The bracket joins a powered hip exoskeleton's left drive to its folding waist frame and waist strap. Datum: hip axis; x rearward, y up, z outward from the wearer's side.

- **Drive:** its neck bears at z 6.5, fills x -27 to 20.5 up to y 61, and widens inward. M4 threads, 11 deep, at (-15, 46.5), (-1, 54.5) and (13, 46.5); the middle one has an 8 mm recess, 2 deep. Below the neck, the drive's inner cover turns with the leg about the hip axis, at z 0 to 6 and 41.2 in radius. The leg's arm leaves the cover's rim 21 wide, from z 1.8 outward, is 30 wide at 55 from the axis, and swings forward to 40 degrees above level. The bracket must clear both.
- **Frame link:** a tongue 21.9 high and 9 thick, centred at y 73.5, on an upright 5 mm pin at x 27, z 10. Opened, the link runs rearward and 22 degrees inward, and its flat shoulder, square to x and 4.5 behind the pin, must stop. From there it folds 60 degrees further inward.
- **Strap:** 38 mm webbing from x -30 forward, 24 degrees toward the wearer; M3 screws 21 and 36 along, at y 79 and 73.
- **Load:** 25.6 N m about the hip's direction at the link.
- The belt lies just inside z 0.
- Rain and sweat; 2,000 a year.

Three interfaces at different angles in one stiff piece suit a die casting in A380, painted against sweat. Only the pin's hole is reamed; the screw holes are drilled or tapped.

The rear end is a fork with a 22.2 mm window for the tongue and a rail 9.9 mm high on each side. The rails' middles are 32 mm apart, so 25.6 N m puts 800 N on each, or 16 MPa on a 5 mm pin. The fork is round toward the wearer, so the link can fold, and square outside, where it stops the shoulder.

At the neck the plate is 6.5 mm thick, with countersunk heads on the wearer's side and a 7.9 mm spigot for the recess. Above the neck it ramps up from the finger's root to 14.5 mm, level with the fork's outer face, with an R20 blend. The strap's finger is 5.9 mm thick, so its M3 holes stay blind. Two pockets from the inner side take out bulk.

The part in CadQuery (millimetres):

```python
"""Hip bracket left."""

from math import acos, cos, dist, radians, sin, tan
import cadquery as cq

FRAME_UP, FRAME_H = 73.5, 42        # middle of the waist frame above the hip axis, and its height
DRAFT = 1.5
SLIP = 0.03
FLOOR_Z = 6.5
TONGUE_D = 8
NECK_SCREWS = [(-15, 46.5), (-1, 54.5), (13, 46.5)]      # the middle one has the spigot
LINK_T = 9
LINK_TURN = 22
WINDOW_H = 22.2
FRAME_PIN_D = 5
FORK_X, FORK_Z = 27, 10                                  # the bracket's pin, in the drive's frame
FINGER_X, FINGER_TOE, FINGER_THREAD, BRACKET_WINDOW_X = -30, 24, 3.8, -7
SWELL_R = 20                                             # the bracket's ramp blends into its outer face
FINGER_SCREWS = [(21, 79), (36, 73)]                     # along the finger, and height
BRACKET_HEEL = 3
TAP_DRILL = {2: 1.6, 3: 2.5, 4: 3.3}
PITCH = {2: 0.4, 3: 0.5, 4: 0.7}
CLEARANCE = {2: 2.4, 3: 3.4, 4: 4.5}
SUNK_HEAD = {2: 4.48, 3: 6.72, 4: 8.96}                  # ISO 10642


def polar(r, angle, centre=(0, 0)):
    return centre[0] + r * cos(radians(angle)), centre[1] + r * sin(radians(angle))


def rounded(points):
    """The corners of a polygon; one given as (x, y, radius) becomes the start, middle and end of its arc."""
    corners = []
    for k, (x, y, *radius) in enumerate(points):
        if not radius:
            corners.append([(x, y)])
            continue
        here = cq.Vector(x, y)
        back, on = ((cq.Vector(*points[n % len(points)][:2]) - here).normalized() for n in (k - 1, k + 1))
        half = acos(back.dot(on)) / 2
        reach, depth = radius[0] / tan(half), radius[0] / sin(half) - radius[0]
        run = [here + back * reach, here + (back + on).normalized() * depth, here + on * reach]
        corners.append([(p.x, p.y) for p in run])
    return corners


def outline(runs, plane="XY", origin=(0, 0, 0)):
    """The closed wire through a ring of points and three-point arcs."""
    end = runs[0][0]
    wire = cq.Workplane(plane, origin=origin).moveTo(*end)
    for run in runs:
        if dist(end, run[0]) > 1e-6:
            wire = wire.lineTo(*run[0])
        if len(run) == 3:
            wire = wire.threePointArc(run[1], run[2])
        end = run[-1]
    return wire.close()


def oblong(x, y, w, h, r):
    return [(x + i * w / 2, y + j * h / 2, r) for i, j in ((-1, -1), (1, -1), (1, 1), (-1, 1))]


def arc(r, start, end, centre=(0, 0)):
    return [polar(r, angle, centre) for angle in (start, (start + end) / 2, end)]


EYE_R = LINK_T / 2


def fork_end(x, z, heel=BRACKET_HEEL):
    """The end of a fork's rail from above: round toward the wearer, so that it folds, and square outside, where it stops."""
    return [arc(EYE_R, 270, 360, (x, z)), [(x + EYE_R, z + heel)], [(x + EYE_R - (EYE_R - heel) / tan(radians(LINK_TURN)), z + EYE_R)]]


def window(x, y):
    """The outline of a fork's window from its round front end at x, going round clockwise."""
    r = WINDOW_H / 2
    return [[(50, y - r)], arc(r, 270, 90, (x + r, y)), [(50, y + r)]]


def bracket_casting():
    """The left hip bracket, in the left drive's frame."""
    top, low, outer = FRAME_UP + FRAME_H / 2, FRAME_UP - FRAME_H / 2, FORK_Z + EYE_R
    front = rounded([(50, top), (-40, top, 10), (-83.5, 75.5, 3), (-83.5, 51.5, 5), (-42, 69.5, 6), (-29, 52, 8), (-29, 44, 4), (-22, 36)])
    foot = [[(-22, 36), (0, 42.2), (20.5, 36.9)], [(20.5, low)], [(50, low)]]
    side_view = [*front, *foot, *window(BRACKET_WINDOW_X, FRAME_UP)]

    # the finger, drawn level and then sheared to its toe angle
    toe = tan(radians(FINGER_TOE))
    finger = (
        outline(side_view)
        .extrude(FLOOR_Z, taper=DRAFT)
        .faces(">Z")
        .edges()
        .filter(lambda e: e.Center().x < foot[0][0][0] or e.Center().y > top - 0.5)
        .fillet(1.2)
        .intersect(cq.Workplane("XY").box(FINGER_X + 90, 70, FLOOR_Z, centered=False).translate((-90, 30, 0)))
        .val()
        .transformGeometry(cq.Matrix([[1, 0, 0, 0], [0, 1, 0, 0], [toe, 0, 1, -FINGER_X * toe]]))
    )

    # the swell toward the fork
    crease = [(-29.6, top + 1), (-14.5, low - 1)]
    ends = [(45, low - 1), (45, top + 1)]
    swell = (
        cq.Workplane("XY", origin=(0, 0, FLOOR_Z))
        .polyline([*crease, *ends])
        .close()
        .workplane(offset=outer - FLOOR_Z)
        .polyline([*((x + 13, y) for x, y in crease), *ends])
        .close()
        .loft(ruled=True)
        .faces(">Z")
        .edges("<X")
        .fillet(SWELL_R)
    )

    # the seat widens upward
    seat = [(-27.3, 25), (20.8, 25), (20.8, 56.7, 6.2), (-3, 61.2, 50), (-27.3, 56.7, 6.2)]
    seat_floor = outline(rounded(seat), origin=(0, 0, FLOOR_Z)).val()
    seat_brim = seat_floor.offset2D(9 * tan(radians(DRAFT)), "intersection")[0].translate(cq.Vector(0, 0, 9))
    seat_room = cq.Solid.makeLoft([seat_floor, seat_brim], True)

    # the bracket from above, in (x, z), from the finger's root to the fork's end
    plan = [[(FINGER_X, 0)], [(FORK_X - 6, 0)], [(FORK_X - 1.5, FORK_Z - EYE_R)], *fork_end(FORK_X, FORK_Z), [(FINGER_X, outer)]]

    spigot = (
        cq.Workplane("XY", origin=(*NECK_SCREWS[1], FLOOR_Z))
        .circle((TONGUE_D - 0.1) / 2)
        .extrude(1.6, taper=3)
    )
    rail_pocket = outline(rounded(oblong(2.5, FRAME_UP + 16, 33, 5.4, 2.4))).extrude(11.5, taper=3)
    root_pocket = outline(
        rounded([(-25.5, 92.2, 1.5), (-15, 62, 1.5), (-9.3, 62, 1.5), (-9.3, 84.6, 1.5), (-16.3, 84.6, 1), (-16.3, 92.2, 1.5)])
    ).extrude(7, taper=3)

    return (
        swell
        .cut(seat_room)
        .union(cq.Workplane("XY").box(100, 70, FLOOR_Z, centered=False).translate((-50, 30, 0)))
        .intersect(outline(side_view).extrude(outer, taper=DRAFT))
        .intersect(outline(plan, "XZ", (0, 30, 0)).extrude(-70))
        .union(finger)
        .union(spigot)
        .cut(rail_pocket)
        .cut(root_pocket)
    )


def make_hip_bracket_left():
    pin_bore = (
        cq.Workplane("XZ", origin=(FORK_X, FRAME_UP, FORK_Z))
        .circle((FRAME_PIN_D + SLIP) / 2)
        .extrude(FRAME_H, both=True)
    )
    # both planes face the wearer, with y up
    inner_face = cq.Workplane(cq.Plane(origin=(0, 0, 0), xDir=(-1, 0, 0), normal=(0, 0, -1)))
    c, s = cos(radians(FINGER_TOE)), sin(radians(FINGER_TOE))
    finger_face = cq.Workplane(cq.Plane(origin=(FINGER_X, 0, 0), xDir=(-c, 0, -s), normal=(s, 0, -c)))
    return (
        bracket_casting()
        .cut(pin_bore)
        .copyWorkplane(inner_face)
        .pushPoints([(-x, y) for x, y in NECK_SCREWS])
        .cskHole(CLEARANCE[4], SUNK_HEAD[4] + 2 * 0.1, 90, depth=9)
        .copyWorkplane(finger_face)
        .pushPoints(FINGER_SCREWS)
        .cboreHole(TAP_DRILL[3], 3, FINGER_THREAD, depth=FINGER_THREAD + 2 * PITCH[3])   # with the tap drill's run-on
    )


result = make_hip_bracket_left()
```
